A steered wheel's fork may turn 120 degrees each way from straight ahead. Beyond that its cable is at risk, so something solid must catch the fork by 126.

Zero lies on the steering axis, level with two M5 tapped holes in the fixed column. They are 20 mm either side, in a flat face 33 out from the axis. That face ends 34 below the holes. The fork's top plate turns from 50 to 60 below. Its round head has a radius of 29. From it a straight arm, 50 wide, points inward, away from that face, when the wheel is straight. The tyre's top is 68 below.

The steering motor can push with 30 N m. Mud and water reach the place. 300 a year.

A flat plate on the column's face can reach down into the fork's path, so I cut it by laser from 8 mm S355 and bend nothing. It ends 57 below the holes: 7 mm of overlap with the fork, and 11 above the tyre. The fork's round head passes 4 mm behind it.

The tip is 8 mm wide. Its inner corners, 33 out and 4 to the side, meet the edge of the 50 mm arm at 124 degrees.

There the arm's lever is 22 mm, so 30 N m becomes about 1,370 N, mostly outward. The stem widens to 28 mm towards its root, where the stress is about 200 MPa against a yield of 355. The head is 54 wide, with two 5.5 mm holes for the screws. Tumbling takes off the laser's burr before powder coating.

CAD program (build123d, mm):

```python
"""Stop block. Origin between its screws, in the back, which lies on the column 33 mm out from the steering axis.

y points up and z outward. STOP_OUTLINE and STOP_BOLT_Z give heights from the floor.
"""

from build123d import *

STOP_BOLTS, STOP_BOLT_Z, STOP_T = (-20, 20), 268, 8
STOP_OUTLINE = [(4, 211, 1), (4, 219, 3), (14, 240, 10), (14, 258, 3), (27, 258, 3), (27, 278, 3)]
T = 2
CLEARANCE = {3: 3.4, 4: 4.5, 5: 5.5, 6: 6.6, 8: 9}
UP = Vector(0, 0, 1)
AFT = Vector(1, 0, 0)
HANGING = (Align.CENTER, Align.CENTER, Align.MAX)


def facing(point, way, across=None):
    """A place at point whose z axis points along way."""
    return Plane(Vector(point), x_dir=across, z_dir=way).location


def mirrored(half):
    """An outline from its right half."""
    return [*half, *[(-p[0], *p[1:]) for p in reversed(half)]]


def outline(plane, corners):
    """A polygon on plane. A third number at a corner is its radius or, if negative, its chamfer."""
    with BuildSketch(plane) as sketch:
        with BuildLine():
            Polyline([c[:2] for c in corners], close=True)
        make_face()
        for u, v, size in (c for c in corners if len(c) > 2):
            corner = sketch.vertices().sort_by_distance((u, v, 0))[0]
            if size > 0:
                fillet(corner, size)
            else:
                chamfer(corner, -size)
    return sketch.sketch


def drill(places, d, depth=3 * T):
    """Holes from each place down its z axis."""
    with Locations(*places):
        Cylinder(d / 2, depth, align=HANGING, mode=Mode.SUBTRACT)


def on_level(points, z, way=UP):
    return [facing((x, y, z), way, AFT) for x, y in points]


with BuildPart() as part:
    extrude(outline(Plane.XY, mirrored([(x, z - STOP_BOLT_Z, r) for x, z, r in STOP_OUTLINE])), STOP_T)
    drill(on_level([(x, 0) for x in STOP_BOLTS], STOP_T), CLEARANCE[5], STOP_T)

result = part.part
```
